Cover the rear of a 50 mm round actuator and carry its switch mounts. Datum: shaft axis and the body's rear face z=0, +z rearward.

- Body: pockets at 0/120/240° on a 43 mm circle, open to the rim, 5.5 mm deep, 8.2 mm wide with 0.6 mm radii round the floor, each with an M5 thread below; screws M5x16, heads 7x3.1. A central boss, 16 mm across, stands 2 mm high.
- Inside, a magnet arm swings at up to 9.7 mm radius, z=5 to 18. Its hub, 12.5 mm across, ends at z=14.5; past the hub the arm keeps outside 4.6 mm radius.
- End cover: 9.8 mm spigot, z=25.3 to 28.3, held by a central 2.9 mm tapping screw reaching z=17.1.
- Two sliding nuts, 7.6 mm long, centred at z=24.2, radius 7.2 to 10.3, clamp against the tube's lip; their M3 screws need a way out.
- Switch blocks ride outside on a 24 mm round, from z=5.8.

Switches sense the magnet through the wall. 5 to 60 °C, 20,000 a year.

The wall between magnet and switch has to be non-magnetic and thin, so this is a moulding in PBT-GF30, with a 1.5 mm tube wall.

- The flange is 5.5 mm thick outside but hollow, with a 1.8 mm skin and 1.2 mm ribs.
- Three tabs, 7.8 mm wide, fill the body's pockets and stand on their floors. They fix the cover's angle, and the screws clamp them straight against metal.
- Screw pockets 10 mm wide sink the 7 mm heads.
- The tube is 24 mm at its foot and ends at z=22.4, which leaves the nuts' M3 screws free at z=24.2. Behind its lip a 2.3 mm deep track holds the nuts.
- A neck 13.4 mm across goes on through the nuts' ring. Its 10 mm well centres the end cover.
- Below the well a 6 mm boss with a 2.4 mm pilot takes the tapping screw. It hangs inside the magnet arm's path and stays clear of the arm.

Draft is at least 0.6 degrees, except on the inner face of the tube's lip and the wall of the well: these are only 2.3 and 3 mm deep, and have none.

The part in build123d (millimetres):

```python
"""Main cover. Flange, tube and neck; z = 0 lies on the body's rear face."""

import math
from build123d import *

mould_draft = 0.6
edge = 0.4
lead = 0.3
mould_r = 0.5
body_d = 50
body_len = 40
grip = 34.5
bolt_circle = 43
mount_angles, screw_angles = (0, 120, 240), (60, 180, 300)
end_screw_d = 2.9
end_screw_pilot = 2.4
flange_t, wall, pocket_w = 5.5, 1.8, 10
tab_w, tab_h, tab_hole_d = 7.8, body_len - grip, 5.3  # the tabs stand on the floors of their pockets
tube_d, tube_len, tube_wall = 24, 22.4, 1.5
slot_w, neck_d = 3.6, 13.4
track_depth, rib_t = 2.3, 1.2
well_d, well_depth, boss_d, boss_len = 10, 3, 6, 8.5
bolt_r = bolt_circle / 2
lip_r = round(tube_d / 2 - (tube_len - flange_t) * math.tan(math.radians(mould_draft)), 2)
track_r = lip_r - tube_wall
neck_to = tube_len + slot_w + track_depth
well_z = neck_to - well_depth


def slope(angle):
    return math.tan(math.radians(angle))


def polar(r, angle):
    return (-r * math.sin(math.radians(angle)), r * math.cos(math.radians(angle)))


def outline(points, plane=Plane.XZ):
    """A closed outline. On the default plane its points are (radius, z); a third number rounds that corner."""
    with BuildSketch(plane) as sketch:
        with BuildLine():
            Polyline(*[p[:2] for p in points], close=True)
        make_face()
        for u, v, radius in [p for p in points if len(p) == 3]:
            fillet(sketch.vertices().sort_by_distance((u, v, 0))[0], radius)
    return sketch.sketch


def u_shape(z, width, angle):
    """A U about a hole of the bolt circle, open to the rim."""
    with BuildSketch(Plane.XY.offset(z)) as sketch:
        with Locations(polar(bolt_r + width / 2, angle)):
            SlotCenterToCenter(width, width, rotation=angle + 90)
    return sketch.sketch


def flange_coring():
    # The hollow side of the flange, between rim, tube, screw pockets and three ribs
    with BuildPart() as pockets:
        with BuildSketch():
            Circle(body_d / 2 - tube_wall)
            Circle(tube_d / 2, mode=Mode.SUBTRACT)
            for angle in mount_angles:
                add(u_shape(0, pocket_w + 2 * rib_t, angle), mode=Mode.SUBTRACT)
            with PolarLocations(body_d / 3, 3, screw_angles[0] + 90):
                Rectangle(body_d / 2, rib_t, mode=Mode.SUBTRACT)
            offset(amount=-2 * mould_r)
            offset(amount=2 * mould_r)
        extrude(amount=flange_t - wall, taper=1)
        fillet(pockets.edges().group_by(Axis.Z)[-1], mould_r)
    return pockets.part


with BuildPart() as cover:
    lean, rim, roof = slope(mould_draft), body_d / 2, flange_t - wall
    # Flange, with a tab and a pocket at each screw
    Cylinder(rim + 1, flange_t, align=(Align.CENTER, Align.CENTER, Align.MIN))
    for angle in mount_angles:
        rows = [(0, tab_w + tab_h * lean), (edge - tab_h, tab_w - tab_h * lean), (-tab_h, tab_w - 2 * edge)]
        loft([u_shape(z, width, angle) for z, width in rows], ruled=True)
        extrude(u_shape(flange_t, pocket_w, angle), -roof, taper=mould_draft, mode=Mode.SUBTRACT)
    revolve(outline([(0, -tab_h), (rim - (wall + tab_h) * lean, -tab_h), (rim, wall), (rim - roof * lean, flange_t), (0, flange_t)]), Axis.Z, mode=Mode.INTERSECT)
    with Locations(*[(*polar(bolt_r, angle), -tab_h) for angle in mount_angles]):
        Cone(tab_hole_d / 2 + (tab_h + wall) * lean, tab_hole_d / 2, tab_h + wall, align=(Align.CENTER, Align.CENTER, Align.MIN), mode=Mode.SUBTRACT)
    add(flange_coring(), mode=Mode.SUBTRACT)
    # Tube, the track for the sliding nuts, and the neck with the end cover's well
    track, neck = tube_len - track_depth, neck_d / 2
    tube = [(0, flange_t - 1), (tube_d / 2 + 1, flange_t - 1), (tube_d / 2 + 1, flange_t), (tube_d / 2, flange_t, lead), (lip_r, tube_len), (track_r, tube_len)]
    stem = [(track_r, track, edge), (neck + (neck_to - track) * lean, track, mould_r), (neck, neck_to)]
    well = [(well_d / 2 + lead, neck_to), (well_d / 2, neck_to - lead), (well_d / 2, well_z, lead), (0, well_z)]
    revolve(outline(tube + stem + well), Axis.Z)
    # Room for the magnet lever, and the boss of the end cover's screw
    bore, under, hollow, boss_end = tube_d / 2 - tube_wall, track - tube_wall, neck - tube_wall, well_z - boss_len
    room = [(0, 0), (bore, 0), (bore - under * lean, under, mould_r), (hollow + 0.1, under), (hollow, well_z - tube_wall, mould_r)]
    boss = [(boss_d / 2 + 0.1, well_z - tube_wall, mould_r), (boss_d / 2, boss_end), (end_screw_pilot / 2, boss_end),
            (end_screw_pilot / 2 + boss_len * lean, well_z - edge), (end_screw_d / 2 + 0.1, well_z), (0, well_z)]
    revolve(outline(room + boss), Axis.Z, mode=Mode.SUBTRACT)

result = cover.part
```
